- Presses one belt end into a toothed jaw on a carriage, and moves along the rail to tension it.
- Datum: rail centre x = 0; pulley-axis plane y = 0, front negative; the two jaw screws z = 0, carriage end positive.
- Carriage notch: 49 mm wide, 24 mm long, front at y = -36.5, floor a ledge at y = -26. An opening 25.6 mm wide goes through it. All corners have 3.5 mm radius. Beside the opening, at x = ±19, two slots 4.5 mm wide and 12.5 mm long, from z = -7.25 to 5.25, let the M4 screws through the ledge and travel.
- Inward of the notch a web covers everything in front of y = -23.
- Belt: 25 mm wide, back at y = -16.85, on jaw teeth from z = -22 to 8.
- Jaw: M4 threads at x = ±19.
- An M5 screw at x = 0, y = -30.5 draws the block inward.
- Travel: 3 mm out, 5 mm in.
- Belt pull: up to 583 N.
- 1200 a year.

The belt needs six teeth held, 30 mm, but the notch has room for a much shorter block once it must travel. So I make the block 16 mm long and let a tongue reach 14 mm further, under the web.

The block is 48.4 mm wide, which leaves 0.3 mm of play each side to guide it. Its tongue is 25 mm wide and 6 mm thick under the web, and stops 0.15 mm past the belt's back, so it squeezes the belt when the M4 screws close. A waist, 18.6 mm wide, clears the opening's round corners when the block is drawn right in.

The M5 head sinks 6 mm into the end and bears on the remaining 10 mm. The M4 heads sink 4 mm, level with the front.

These steps lie on several sides, and 1200 a year suit milling from 6061-T6.

The part in build123d (millimetres):

```python
"""Clamp block. +z points to the carriage's end; the tongue reaches in under the web."""

from math import pi
from build123d import *

FRONT = (0, -1, 0)
UP = (0, 0, 1)
SIDES = (1, -1)
CLEARANCE = {3: 3.4, 4: 4.5, 5: 5.5, 6: 6.6, 8: 9}
TEETH, BELT_PITCH = 20, 5
BELT_W, BELT_WEB, CORD_OFFSET = 25, 1.5, 0.57
PITCH_R = TEETH * BELT_PITCH / (2 * pi)
PULLEY_R = round(PITCH_R - CORD_OFFSET, 2)
BELT_BACK = -PULLEY_R - BELT_WEB
COUNTERBORE_D = 9
WEB_FRONT, WEB_BACK = -36.5, -23
NOTCH_W, NOTCH_R, LEDGE_Y = 49, 3.5, -26
CLAMP_L = 16
CLAMP_PLAY = 0.3
CLAMP_SCREW_X = 19
CLAMP_WELL = (7.5, 4)
CLAMP_W = NOTCH_W - 2 * CLAMP_PLAY
GRIP_TEETH = 6
SQUEEZE = 0.15
WAIST_R = 5.5
GRIP_L = GRIP_TEETH * BELT_PITCH
GRIP_Z = (CLAMP_L - GRIP_L) / 2
TONGUE_FRONT, TONGUE_BACK = WEB_BACK + CLAMP_PLAY, BELT_BACK + SQUEEZE
TENSION_Y = -30.5
TENSION_WELL = 6


def seat(point, normal):
    """The place of a hole or fastener on a face."""
    return Plane(point, z_dir=normal).location


def on(normal, *points):
    return Locations(*[seat(point, normal) for point in points])


def outline(points, radius=0):
    with BuildSketch() as sketch:
        clockwise = sum((b[0] - a[0]) * (b[1] + a[1]) for a, b in zip(points, points[1:] + points[:1])) > 0
        Polygon(*(points[::-1] if clockwise else points), align=None)
        if radius:
            fillet(sketch.vertices(), radius)
    return sketch.sketch


def span(x0, x1, y0, y1, radius=0):
    return outline([(x0, y0), (x1, y0), (x1, y1), (x0, y1)], radius)


def tongue_outline():
    """Its waist clears the notch's round corners when the clamp is drawn right in."""
    with BuildSketch() as tongue:
        with Locations((0, GRIP_Z)):
            RectangleRounded(BELT_W, GRIP_L, NOTCH_R)
        with Locations(*[(s * (BELT_W / 2 + CLAMP_PLAY - NOTCH_R + WAIST_R), -CLAMP_L / 2) for s in SIDES]):
            Circle(WAIST_R, mode=Mode.SUBTRACT)
    return tongue.sketch


with BuildPart() as block:
    extrude(Plane.XZ.offset(-TONGUE_BACK) * tongue_outline(), TONGUE_BACK - LEDGE_Y)
    extrude(Plane.XY.offset(-CLAMP_L / 2) * span(-BELT_W, BELT_W, LEDGE_Y, TONGUE_FRONT), -GRIP_L, mode=Mode.SUBTRACT)
    with BuildSketch(Plane.XZ.offset(-LEDGE_Y)):
        RectangleRounded(CLAMP_W, CLAMP_L, NOTCH_R)
    extrude(amount=LEDGE_Y - WEB_FRONT)
    with on(FRONT, *[(s * CLAMP_SCREW_X, WEB_FRONT, 0) for s in SIDES]):
        CounterBoreHole(CLEARANCE[4] / 2, CLAMP_WELL[0] / 2, CLAMP_WELL[1])
    with on(UP, (0, TENSION_Y, CLAMP_L / 2)):
        CounterBoreHole(CLEARANCE[5] / 2, COUNTERBORE_D / 2, TENSION_WELL)

result = block.part
```
